Below each shin of a walking robot hangs a bracket that holds the powered ankle. Two pieces per leg, one on either side of the shin, join the two; four a year.

Datum: the shin's centre line and the plane on which the joining piece rests, formed by spacers on top of the bracket.

- Shin: 16 mm square tube, ending 3 mm above the plane. Two M3 bolts cross it from side to side, 13 and 28 mm up.
- Bracket: on each side, two M3 bolts at 17 mm from the centre line, 6 mm to the front and 6 mm to the back.
- The ankle drive twists the joint fore and aft with up to 2.2 N m. It is screwed to the bracket on the leg's outer side only; the inner side turns on a plain pivot. The robot weighs about 30 N.
- Stay within 30 mm of the centre line sideways.

A vertical face on the tube and a horizontal one on the spacers make an angle. It is drawn in 2 mm 5052, laser-cut and folded once, and the same piece fits both sides of both legs.

The torque reaches the inner angle only by twisting the bracket's top, which is thin sheet, so the outer angle must be able to take all 2.2 N m. Its two lower bolts are 12 mm apart, so one pulls and the other pushes with 183 N, 7 mm out from the upright leg. The robot's weight on one leg, spread over four bolts, adds 8 N. The piece is 24 mm wide, so each bolt has 12 mm of sheet behind it: 191 × 7 / 8 = 167 MPa. 5052-H32 typically yields at 190 or so, but only about 160 is guaranteed, so at full torque the angle as drawn may bend for good. It must be made of 2.5 mm sheet, with the same inside bend radius of 2 mm and the extra thickness on the side away from tube and spacers. The lower bolts then stand 6.5 mm out from the upright leg, and the stress falls to 191 × 6.5 / 12.5 = 99 MPa. The bolts are long enough for it.

The upright leg is 39 mm high, which leaves 11 mm above the upper tube bolt. The two bolts there, 15 mm apart, keep the angle from turning on the tube. All holes are 3.4 mm. The free upper corners are rounded to 2 mm, since a servo lead runs close by.

The model, in CadQuery:

```python
"""Shin angle."""

import cadquery as cq

SHEET, BEND = 2, 2  # all sheet, and its inside bend radius
TUBE = 16
M3_HOLE = 3.4
C_W = 24
C_BOLTS = (17, 6)
ANGLE_X, ANGLE_H, ANGLE_BOLTS = 26, 39, (13, 28)

inner = TUBE / 2
angle = (
    cq.Workplane("XZ")
    .polyline([
        (inner, 0),
        (ANGLE_X, 0),
        (ANGLE_X, SHEET),
        (inner + SHEET, SHEET),
        (inner + SHEET, ANGLE_H),
        (inner, ANGLE_H),
    ])
    .close()
    .extrude(C_W / 2, both=True)
    .edges(cq.selectors.NearestToPointSelector((inner, 0, 0)))
    .fillet(BEND + SHEET)
    .edges(cq.selectors.NearestToPointSelector((inner + SHEET, 0, SHEET)))
    .fillet(BEND)
    .edges("|X")
    .edges(">Z")
    .fillet(2)
)

upright_holes = (
    cq.Workplane("YZ")
    .pushPoints([(0, z) for z in ANGLE_BOLTS])
    .circle(M3_HOLE / 2)
    .extrude(ANGLE_X)
)
foot_holes = (
    cq.Workplane("XY")
    .pushPoints([(C_BOLTS[0], k * C_BOLTS[1]) for k in (-1, 1)])
    .circle(M3_HOLE / 2)
    .extrude(ANGLE_H)
)

result = angle.cut(upright_holes).cut(foot_holes)
```
